In a robot's rotary joint, this ring holds the inner ring of the output bearing on its flange, and the cup of a strain wave gear is bolted down on top of it. Measure from the rear face of the bearing's inner ring, which has a 50 mm bore. A shim of 50 × 55 mm, nominally 0.2 thick and selected at assembly, lies on that face. The flange ends 1.04 mm below the face, and its 19.96 mm spigot runs on through the middle. The cup's 40 mm boss must sit 2 mm above the face, held by eight M6 screws on a 30 mm circle that thread into the flange. The joint passes up to 217 N m. The bearing must be gripped before anything else touches. We need 1,000 a year.

The screws should squeeze the bearing first and the flange second, so one length decides this part. I make a stepped ring 3 mm long. A 55 mm collar, 1.8 mm thick, presses on the shim over nearly its full width. A 49.9 mm spigot reaches 1.2 mm down from the collar, through the shim and into the bearing's bore. It stops 0.04 mm short of the flange, and that gap is the grip: the screws close it and then the stack is solid.

The 20 mm bore centres the ring on the flange's spigot, and eight 6.6 mm holes let the M6 screws through. The torque crosses the ring by friction alone: 217 N m at a radius of 15 mm, with a friction coefficient of 0.15, asks for 96 kN, or 12 kN from each screw. Class 8.8 gives only about 10 kN, so the screws must be class 12.9, which fully tightened give about 17 kN. The ring is turned from 7075 aluminium, strong enough under the screws' clamping, and then drilled. I leave it bare, because a coating would narrow the bore, which has only 0.04 mm of clearance on the flange's spigot. The grip would not change, as the collar's underside and the spigot's end would grow alike. Small 0.2 mm chamfers ease it into the bearing.

CAD program (CadQuery, mm):

```python
"""Race clamp 25. The flexspline's screws draw it against the shim on the output bearing's inner ring.
z counts from the joint's output face toward the flexspline (the gear's cup); the inner ring's rear face lies at z = 21.5"""

import cadquery as cq

LEAD_IN = 0.4
SHIM = 0.2

flange_t = 8
race = (50, 80, 13)
boss_bore = 20
boss_pcd = 30
boss_n = 8
screw_clearance = 6.6  # M6

race0 = flange_t + 0.5
race1 = race0 + race[2]
hub = race1 - 1
boss_z = race1 + 2
seat = race1 + SHIM

flange = (
    cq.Workplane("XY", origin=(0, 0, seat))
    .circle(race[0] / 2 + 2.5)
    .extrude(boss_z - seat)
    .edges("%CIRCLE")
    .chamfer(LEAD_IN / 2)
)

clamp = (
    cq.Workplane("XY", origin=(0, 0, hub))
    .circle((race[0] - 0.1) / 2)
    .extrude(seat - hub)
    .faces("<Z")
    .edges()
    .chamfer(LEAD_IN / 2)
    .union(flange)
    .faces(">Z")
    .workplane(origin=(0, 0, 0))
    .hole(boss_bore)
    .edges(cq.selectors.RadiusNthSelector(0))
    .chamfer(LEAD_IN / 2)
)

# The bolt circle of a standard cup flexspline of this size.
clamp = (
    clamp.faces(">Z")
    .workplane(origin=(0, 0, 0))
    .polarArray(boss_pcd / 2, 7.5, 360, boss_n)
    .hole(screw_clearance)
)

result = clamp
```
